Mains parts sit in the head of our laboratory bath, and this part encloses them at the top and sides. Service staff take it off from the rear with a screwdriver. Wet hands and splashes are normal; the room is at 5 to 40 °C.

Datum: pump axis at the chassis's underside; y rearward, z up, in mm. The chassis has side sills, outer faces at x = ±82.5, top at z = 12.6. Notches in them, floored at z = 11, run from y = -44 to -26, 15 to 43 and 90 to 104. Its rear wall starts at y = 122 and leans forward 6.5°, with M4 nuts at x = ±72, 28 and 112 up the slope. Sockets and cords fill that wall between x = ±64.3.

In front, a plastic bezel ends along (y, z) = (-52.5, 3), (-82, 60), (-76, 145). It is 165 wide, 131.5 high at the eaves and 138.6 at the crown, and its lip reaches 5 behind that line, at least 1.1 under the surface. Screws hold it only low down; at the top it has a tongue under the roof, with an upright 5 mm hole at x = 0, y = -66 for a pin on this part.

3,000 a year.

Steel keeps fingers off the mains and can be earthed through its screws, so the hood is 1.0 mm DC01, laser-cut, folded and powder coated with the screw seats masked. At that gauge it lies over the bezel's lip with its outside flush.

The roof is rolled to a 470 mm radius to match the bezel, and splashes run off to the sides. It has no openings. The front edge follows the bezel's line 0.6 mm behind it, and the lip closes the gap from inside. The program leaves out the pin that keeps the bezel's top from being pulled forward: a bought weld pin, 4 mm thick and 6 mm long, must be welded under the roof at x = 0, y = -66 before coating.

Three tabs on each side reach down to z = 11 and rest on the notch floors. They carry the hood and hold its lower edge at 13.2 mm, an even 0.6 mm above the sills.

At the rear, two flanges 17 mm wide and 106 mm high fold inward over the chassis's wall. They end at x = ±65.5, 1.2 mm clear of the sockets, and take four M4 screws in 4.8 mm holes, all reached from behind.

CAD program (CadQuery, mm):

```python
"""Cover."""

from math import cos, radians, sin, tan
import cadquery as cq

PANEL_T = 1.0  # sheet gauge; the flanges' inside bend radius is one thickness
EDGE_BREAK = 0.25  # on the cut edges of sheets that are too large to tumble
M4_CLEAR = 4.8
HEAD_W, HEAD_H, ROOF_SLOPE, ROOF_R, EAVE_R = 165, 131.5, 8.5, 470, 3
SEAM, SEAM_GAP, SILL_H = [(-52.5, 3), (-82, 60), (-76, 145)], 0.6, 12.6
TABS = [(-35, -28), (20, 41), (95, 102)]
TAB_Z = 11
CHASSIS_REAR = 122
BACK_LEAN = 6.5
BACK = cq.Plane(
    origin=(0, CHASSIS_REAR, 0),
    xDir=(1, 0, 0),
    normal=(0, -cos(radians(BACK_LEAN)), -sin(radians(BACK_LEAN))),
)
SIDES = (-1, 1)
COVER_SCREWS = [(s * 72, v) for s in SIDES for v in (28, 112)]


def broken(sheet, t, size):
    """The sheet with its cut edges broken, but for short ones such as the tabs' sides."""
    return (
        sheet.faces()
        .filter(lambda f: 2 * f.Area() / f.outerWire().Length() < 1.1 * t)
        .edges()
        .filter(lambda e: e.Length() > 4 * t)
        .chamfer(size)
    )


def roof(low, inset=0.0):
    """A solid block with the head's front view."""
    x, rise = HEAD_W / 2 - inset, tan(radians(ROOF_SLOPE))
    ridge = HEAD_H + HEAD_W / 2 * rise - inset / cos(radians(ROOF_SLOPE))
    eave = max(EAVE_R - inset, 2)
    return (
        cq.Workplane("XZ")
        .polyline([(x, low), (x, ridge - x * rise), (0, ridge), (-x, ridge - x * rise), (-x, low)])
        .close()
        .extrude(1.5 * CHASSIS_REAR, both=True)
        .edges("|Y")
        .edges(">>Z[-2]")
        .fillet(eave)
        .edges(">Z")
        .fillet(ROOF_R - inset)
    )


def back_y(z):
    """Where the hood ends at height z, one thickness in front of the back."""
    lean = radians(BACK_LEAN)
    return CHASSIS_REAR - PANEL_T / cos(lean) - z * tan(lean)


x, low = HEAD_W / 2, SILL_H + SEAM_GAP

# the hood, between the bezel's seam and the back
seam = [(y + SEAM_GAP, z) for y, z in SEAM]
bottom, top = seam[0][1], seam[-1][1]
side_view = (
    cq.Workplane("YZ")
    .polyline(seam + [(back_y(top), top), (back_y(bottom), bottom)])
    .close()
    .extrude(HEAD_W, both=True)
)
hood = roof(low).cut(roof(low, PANEL_T)).intersect(side_view)
for a, b in TABS:
    hood = hood.union(
        cq.Workplane("XY", origin=(0, 0, TAB_Z))
        .pushPoints([(s * (x - PANEL_T / 2), (a + b) / 2) for s in SIDES])
        .box(PANEL_T, b - a, 5, centered=(True, True, False))
    )

# screw flanges
across = cq.Plane(origin=BACK.toWorldCoords((0, 71, 0)), xDir=(1, 0, 0), normal=BACK.yDir)
flange = (
    cq.Workplane(across)
    .moveTo(x, -5)
    .lineTo(x, -PANEL_T)
    .tangentArcPoint((x - 2 * PANEL_T, PANEL_T), relative=False)
    .lineTo(x - 17, PANEL_T)
    .lineTo(x - 17, 0)
    .lineTo(x - 2 * PANEL_T, 0)
    .tangentArcPoint((x - PANEL_T, -PANEL_T), relative=False)
    .lineTo(x - PANEL_T, -5)
    .close()
    .extrude(106 / 2, both=True)
)
flange = broken(flange, PANEL_T, EDGE_BREAK)

screw_holes = cq.Workplane(BACK).pushPoints(COVER_SCREWS).circle(M4_CLEAR / 2).extrude(6, both=True)

cover = (
    broken(hood, PANEL_T, EDGE_BREAK)
    .union(flange)
    .union(flange.mirror("YZ"))
    .cut(screw_holes)
)

result = cover
```
